Two pumps of a gas turbine engine, one for fuel and one for oil, each carry a gear on the free end of their shaft, driven in oil mist by an 18-tooth pinion of module 1.5 and 20° that turns at 11,690 rpm, 51 mm away. Ahead of a 16 mm shoulder the pump shaft is 12 mm thick with a flat 5 mm from its axis, and a circlip bears 14 mm from the shoulder; the pinion's teeth lie 1 to 16 mm ahead of the same shoulder, and the case leaves a radius of 42 mm round the pump's axis. The fuel pump asks for the most, about 2.2 N m at 4,210 rpm, and both pumps use the same gear, so 48 are needed a year.

The centre distance sets the teeth: 2 × 51 / 1.5 - 18 = 50. The gear is 78 mm across the tips and clears the case by 3 mm.

With 2.2 N m at a pitch radius of 37.5 mm, the tooth force is 59 N. On a 10 mm face that is about 10 MPa at the root, so strength is no question. The gear is hobbed from 20MnCr5 and case-hardened because its flanks run at 16.5 m/s for the engine's life.

The bore has two jobs, and a 22 mm hub lengthens it to 14 mm for them. The first 6 mm from the shoulder are 11.98 mm wide, press on the shaft and centre the gear. The other 8 mm are loose and flatted, and only drive. The bore is finished after hardening, true to the teeth.

The gear overhangs the pump's bearing, so six 12 mm holes take out 53 g. They leave 7.6 mm of rim under the teeth.

The model, in FreeCAD:

```python
"""Pump gear, along X from its front face, on which the circlip bears; the hub's face, at x = 14, stands on the shaft's shoulder."""

import FreeCAD as App
import Part
from FreeCAD import Vector
from math import acos, cos, pi, radians, sin, tan

PLAY = 0.05  # between the flats of bore and shaft
PRESS = 0.02
HUB_FILLET = 0.8
DRIVE_D, DRIVE_FLAT, DRIVE_SEAT = 12, 5, 6
PUMP_MODULE = 1.5
PUMP_WHEEL = 50
PUMP_GEAR_FACE = 10
PUMP_GEAR_HUB = 14
AXIS = Vector(1, 0, 0)


def clocks(number, first=0):
    return [first + k * 360 / number for k in range(number)]


def flank(module, teeth, root, tip, pressure, thinner):
    """Radius and half tooth angle at the root, and at three points of the involute."""
    pitch = module * teeth / 2
    base = pitch * cos(radians(pressure))

    def half(r):
        roll = acos(min(base / r, 1))
        return (pi * module / 2 - thinner) / (2 * pitch) + tan(radians(pressure)) - radians(pressure) - tan(roll) + roll

    start = max(base, root + 0.25 * module)
    return [(r, half(r)) for r in (root, start, (start + tip) / 2, tip)]


def toothed(points, teeth):
    """All teeth of a wheel from one flank, across the shaft at x = 0; a tooth stands on Z."""
    def spot(k, index, side):
        r, half = points[index]
        angle = pi / 2 + 2 * pi * k / teeth + side * half
        return Vector(0, r * cos(angle), r * sin(angle))

    edges = []
    for k in range(teeth):
        edges += [Part.LineSegment(spot(k, 0, -1), spot(k, 1, -1)).toShape(),
                  Part.Arc(*(spot(k, i, -1) for i in (1, 2, 3))).toShape(),
                  Part.LineSegment(spot(k, 3, -1), spot(k, 3, 1)).toShape(),
                  Part.Arc(*(spot(k, i, 1) for i in (3, 2, 1))).toShape(),
                  Part.LineSegment(spot(k, 1, 1), spot(k, 0, 1)).toShape(),
                  Part.LineSegment(spot(k, 0, 1), spot(k + 1, 0, -1)).toShape()]
    return Part.Face(Part.Wire(edges))


def turned_blank(tip_r, hub_r, lead):
    """The wheel and its hub, with a lead-in at each corner that stands out and a radius at the foot of the hub."""
    face, end, fillet = PUMP_GEAR_FACE, PUMP_GEAR_HUB, HUB_FILLET
    points = [(face + fillet, hub_r), (end - lead, hub_r), (end, hub_r - lead),
              (end, 0), (0, 0),
              (0, tip_r - lead), (lead, tip_r), (face - lead, tip_r), (face, tip_r - lead),
              (face, hub_r + fillet)]
    outline = Part.makePolygon([Vector(x, r, 0) for x, r in points])
    middle = fillet * (1 - cos(pi / 4))
    foot = Part.Arc(Vector(face, hub_r + fillet, 0),
                    Vector(face + middle, hub_r + middle, 0),
                    Vector(face + fillet, hub_r, 0)).toShape()
    section = Part.Face(Part.Wire(outline.Edges + [foot]))
    return section.revolve(Vector(0, 0, 0), AXIS, 360)


def drive_socket(length):
    """A bore with one driving flat toward Z."""
    r = (DRIVE_D + 0.4) / 2
    bore = Part.makeCylinder(r, length, Vector(0, 0, 0), AXIS)
    flat = Part.makeBox(length + 2, 2 * DRIVE_D, DRIVE_D, Vector(-1, -DRIVE_D, DRIVE_FLAT + PLAY))
    return bore.cut(flat)


pitch_r = PUMP_MODULE * PUMP_WHEEL / 2
wheel = turned_blank(pitch_r + PUMP_MODULE, 11, 0.3)

# The hub lies inside the roots, so the teeth can run the whole length
points = flank(PUMP_MODULE, PUMP_WHEEL, pitch_r - 1.25 * PUMP_MODULE, pitch_r + 1.1 * PUMP_MODULE, 20, 0.1)
wheel = wheel.common(toothed(points, PUMP_WHEEL).extrude(AXIS * PUMP_GEAR_HUB))

holes = []
for a in clocks(6):
    place = Vector(0, -22 * sin(radians(a)), 22 * cos(radians(a)))
    holes.append(Part.makeCylinder(12 / 2, PUMP_GEAR_FACE, place, AXIS))
wheel = wheel.cut(holes)

# From the face of the hub: a ground seat that centres it, and beyond this the flat that drives it
seat_x = PUMP_GEAR_HUB - DRIVE_SEAT
wheel = wheel.cut(Part.makeCylinder((DRIVE_D - PRESS) / 2, DRIVE_SEAT, Vector(seat_x, 0, 0), AXIS))
wheel = wheel.cut(drive_socket(seat_x))

result = wheel
Part.show(result)
```
